This part joins an outer-rotor motor's magnet drum to the sun shaft of its gearbox: 3.24 Nm at peak, up to 2,220 rpm. Datum is its rear face, z = 0, positive toward the gears.

- Drum: steel ring, 84.8 mm bore, 87 mm outside, starting at z 1.
- Magnets: 42 inside the drum, each 4.9 mm wide and 1.5 mm thick, starting at z 2.8.
- Shaft: 12 teeth of module 0.5, topped to 6.8 mm, from z 3 to 14.
- Bearing: 12 x 21 x 5, z 4 to 9.
- Encoder magnet: 8 x 2.5 mm, facing rearward at z -1.5.
- The stator is 81 mm across, and its windings begin at z 2.85; a fixed cover, with a 14 mm centre hole, lies at z -0.6.

Three M3 cap screws and three M3 puller threads, each 30 degrees clockwise from a screw as seen from the rear, lie at 17.5 mm radius in front of the disc, and must be reachable through it. A fixture must hold the rotor against the magnets' pull during assembly. Low inertia matters. Quantity: 1,500 a year.

Aluminium keeps inertia low and doesn't short-circuit the magnets, so I use 6061-T6, turned and milled, with a broached spline and an anodised surface. The web is 2 mm thick and clears the windings by 0.85 mm. Six 18 mm windows take about 8 g out of it.

At the edge a spigot centres the drum, which rests on a 1 mm rim. Forty-two notches, 5 mm wide, are milled into the spigot; the ribs between them space the magnets while the adhesive sets.

The hub has a 14.5 mm shoulder for the bearing and ends in an 11.8 mm nose, slightly under the bearing's bore, which finds the bearing first during assembly. The shaft's own teeth drive in the broached bore, so no key is needed. A rear boss, 11 mm across, holds the encoder magnet and turns inside the cover's hole. Three 6.5 mm holes admit a key to the screws and, with the disc turned 30 degrees against them, a puller's screws to their threads. Three M3 holes take the fixture.

The model, in FreeCAD:

```python
"""Rotor disc."""

import math
import FreeCAD as App
import Part
from FreeCAD import Vector

BREAK = 0.3  # edge breaks and lead-ins
GLUE = 0.05  # play of a bonded seat
SNUG = 0.02  # play of the bearing's ring, which is set in retaining compound
ROTOR_BEARING = (12, 21, 5)  # 6801-ZZ
MODULE = 0.5
PRESSURE_ANGLE = 20
SUN_TEETH = 12
SUN_SHIFT = 0.5
TOOTH_PLAY = 0.03
PLANETS = 3
SPLINE_D = 6.8
SPLINE_MINOR_D = 5.7
POST_R = 17.5
ROTOR_D = 87
YOKE_BORE = 84.8
DISC_RIM_T, DISC_T, DISC_H = 1, 2, 4
POLES = 42
MAGNET_NOTCH_W, MAGNET_SEAT, RIB_BORE = 5, 2.8, 82
HUB_SHOULDER_D, HUB_NOSE_D, HUB_H = 14.5, 11.8, 14  # the nose is in its bearing before magnets and teeth meet their mates
DISC_WINDOWS, DISC_WINDOW_PCD, DISC_WINDOW_D = 6, 56, 18
ACCESS_D, ACCESS_START = 6.5, 90  # holes over the cap screws and the puller threads
HANDLING_HOLES, HANDLING_PCD, HANDLING_START, HANDLING_M = 3, 68, 30, 3  # for the fixture that lowers the rotor
SENSE_BOSS_D, SENSE_BOSS_H, SENSE_MAGNET = 11, 1.5, (8, 2.5)
HUB_D = ROTOR_BEARING[0] - SNUG
ORIGIN, AXIS = Vector(0, 0, 0), Vector(0, 0, 1)


def polar(r, angle):
    return Vector(r * math.cos(math.radians(angle)), r * math.sin(math.radians(angle)), 0)


def half_section(*corners):
    """The face of a turned piece, from its corners: (diameter, z) or (diameter, z, chamfer)."""
    places = [Vector(corner[0] / 2, 0, corner[1]) for corner in corners]
    points = []
    for i, (corner, place) in enumerate(zip(corners, places)):
        if len(corner) == 3:
            for neighbour in (places[i - 1], places[(i + 1) % len(places)]):
                points.append(place + (neighbour - place).normalize() * corner[2])
        else:
            points.append(place)
    return Part.Face(Part.makePolygon(points + points[:1]))


def flank(teeth, from_d, to_d, shift=0.0, play=TOOTH_PLAY):
    """(radius, degrees from the tooth's middle) along an involute flank."""
    alpha = math.radians(PRESSURE_ANGLE)
    base = MODULE * teeth / 2 * math.cos(alpha)
    half = (math.pi / 2 + 2 * shift * math.tan(alpha) - play / MODULE) / teeth + math.tan(alpha) - alpha
    radii = [(from_d + (to_d - from_d) * k / 4) / 2 for k in range(5)]
    rolls = [math.acos(min(base / r, 1)) for r in radii]
    return [(r, math.degrees(half - math.tan(a) + a)) for r, a in zip(radii, rolls)]


def spline(points):
    curve = Part.BSplineCurve()
    curve.interpolate(points)
    return curve.toShape()


def toothed(teeth, side):
    """A wheel's outline from one flank, with a tooth on +x."""
    (root, foot), (tip, top), pitch = side[0], side[-1], 360 / teeth
    tooth = [
        spline([polar(r, -t) for r, t in side]),
        Part.Arc(polar(tip, -top), Vector(tip, 0, 0), polar(tip, top)).toShape(),
        spline([polar(r, t) for r, t in reversed(side)]),
        Part.Arc(polar(root, foot), polar(root, pitch / 2), polar(root, pitch - foot)).toShape(),
    ]
    return Part.Face(Part.Wire([edge.rotated(ORIGIN, AXIS, k * pitch) for k in range(teeth) for edge in tooth]))


def ring(shape, r, count, start=0):
    """Copies of a shape, evenly spaced on a circle."""
    return [shape.translated(Vector(r, 0, 0)).rotated(ORIGIN, AXIS, start + k * 360 / count) for k in range(count)]


SPLINE_FLANK = flank(SUN_TEETH, SPLINE_MINOR_D, SPLINE_D + GLUE, SUN_SHIFT, play=TOOTH_PLAY - GLUE)

spigot, pocket = YOKE_BORE - GLUE, SENSE_MAGNET[0] + GLUE
journal_end, pocket_floor = DISC_H + ROTOR_BEARING[2], SENSE_MAGNET[1] - SENSE_BOSS_H
disc = half_section(
    (0, pocket_floor), (pocket, pocket_floor), (pocket, -SENSE_BOSS_H, BREAK), (SENSE_BOSS_D, -SENSE_BOSS_H, BREAK),
    (SENSE_BOSS_D, 0), (ROTOR_D, 0, BREAK), (ROTOR_D, DISC_RIM_T), (spigot, DISC_RIM_T), (spigot, DISC_H, BREAK),
    (RIB_BORE, DISC_H), (RIB_BORE, DISC_T), (HUB_SHOULDER_D, DISC_T), (HUB_SHOULDER_D, DISC_H),
    (HUB_D, DISC_H), (HUB_D, journal_end), (HUB_NOSE_D, journal_end + BREAK),
    (HUB_NOSE_D, HUB_H, BREAK), (0, HUB_H)).revolve(ORIGIN, AXIS, 360)
disc = disc.cut(toothed(SUN_TEETH, SPLINE_FLANK).extrude(Vector(0, 0, HUB_H)))

notch = Part.makeBox(MAGNET_NOTCH_W, MAGNET_NOTCH_W, DISC_H - MAGNET_SEAT,
                     Vector(-MAGNET_NOTCH_W / 2, -MAGNET_NOTCH_W / 2, MAGNET_SEAT))
disc = disc.cut(ring(notch, RIB_BORE / 2, POLES))

window = Part.makeCylinder(DISC_WINDOW_D / 2, DISC_T)
access = Part.makeCylinder(ACCESS_D / 2, DISC_T)
handling = Part.makeCylinder(HANDLING_M / 2, DISC_T)
disc = disc.cut(
    ring(window, DISC_WINDOW_PCD / 2, DISC_WINDOWS)
    + ring(access, POST_R, PLANETS, ACCESS_START)
    + ring(handling, HANDLING_PCD / 2, HANDLING_HOLES, HANDLING_START))

result = disc
Part.show(result)
```
